- Task: swing a finger shut against the corner of a glass slide. Needed: about 1.6 N at 22 mm from the pivot axis with the finger 35 degrees open, and some torque left when shut.
- The finger opens 52 degrees, clockwise from above. A thumb 14 mm from the axis does this with 5 N at most.
- Datum: pivot axis, z = 0 at the finger's underside, x right, y back.
- Room: a 6 mm bore round a 3.47 mm shaft, from z = 2.4 to 7.
- Fixed end: a slot in the bracket from x = 0.6 to 2.6, running back from the bore to a bar at y = 5.1, roof at z = 7, open below.
- Moving end: a 0.8 mm hole through the 1.2 mm finger at x = 2.51, y = 0.67. The way down to it is open. Nothing may project below z = 0.
- 5 to 40 °C, 1,500 a year.

A torsion spring fits in the ring between shaft and bore. I use 0.7 mm music wire, 4.5 mm mean diameter and 4.875 coils: 206,000 x 0.7⁴/(64 x 4.5 x 4.875) = 35 N mm per radian.

It is fitted with 22 degrees of preload, the state drawn here. At 35 degrees open that gives 35 N mm, or 1.6 N at the slide. At 52 degrees it gives 45 N mm, or 3.2 N at the thumb. The wire then sees 32 x 45/(π x 0.7³) = 1,340 MPa, about 1,500 with the coil's curvature, which hard-drawn spring wire bears.

The coils run right-handed so that opening winds them tighter, the way they were bent. The inside shrinks from 3.8 to about 3.7 mm and still clears the shaft. Gaps of 0.05 mm between coils take up the extra part-turn.

The upper leg is straight, lies against the slot's wall and ends 0.4 mm before the bar. The lower leg bends down at 1.2 mm radius and stops 0.24 mm above the finger's underside.

The part in build123d (millimetres):

```python
"""Finger spring."""

from build123d import *

WIRE, COIL_R, COIL_PITCH, COILS, COIL_Z = 0.7, 2.25, 0.75, 4.875, 6.5
LEG_L = 4.7
LEG_BEND = 1.2
LEG_RUN = 0.1
LEG_DROP = 1.4


def helix(lead, length, radius):
    """A right-hand helix up the z axis, in lengths of about half a turn."""
    with BuildLine(mode=Mode.PRIVATE):
        whole, parts = Helix(lead, length, radius).edge(), round(2 * length / lead)
    return Wire([whole.trim(i / parts, (i + 1) / parts) for i in range(parts)])


LEG_AT = Vector(COIL_R, -LEG_RUN - LEG_BEND).rotate(Axis.Z, -360 * COILS)


def spring_wire():
    # A straight leg in the bracket, the coils, and a leg bent down into the finger
    with BuildLine(mode=Mode.PRIVATE) as wire:
        coil = helix(COIL_PITCH, COILS * COIL_PITCH, COIL_R).rotate(Axis.X, 180).translate((0, 0, COIL_Z))
        Line(coil @ 0 + (0, LEG_L), coil @ 0)
        add(coil)
        knee = LEG_AT + (0, 0, (coil @ 1).Z)
        FilletPolyline(coil @ 1, knee, knee - (0, 0, LEG_BEND + LEG_DROP), radius=LEG_BEND)
    return wire.wire()


wire = spring_wire()
with BuildPart() as spring:
    with BuildSketch(Plane(wire @ 0, z_dir=wire % 0)):
        Circle(WIRE / 2)
    sweep(path=wire)

result = spring.part
```
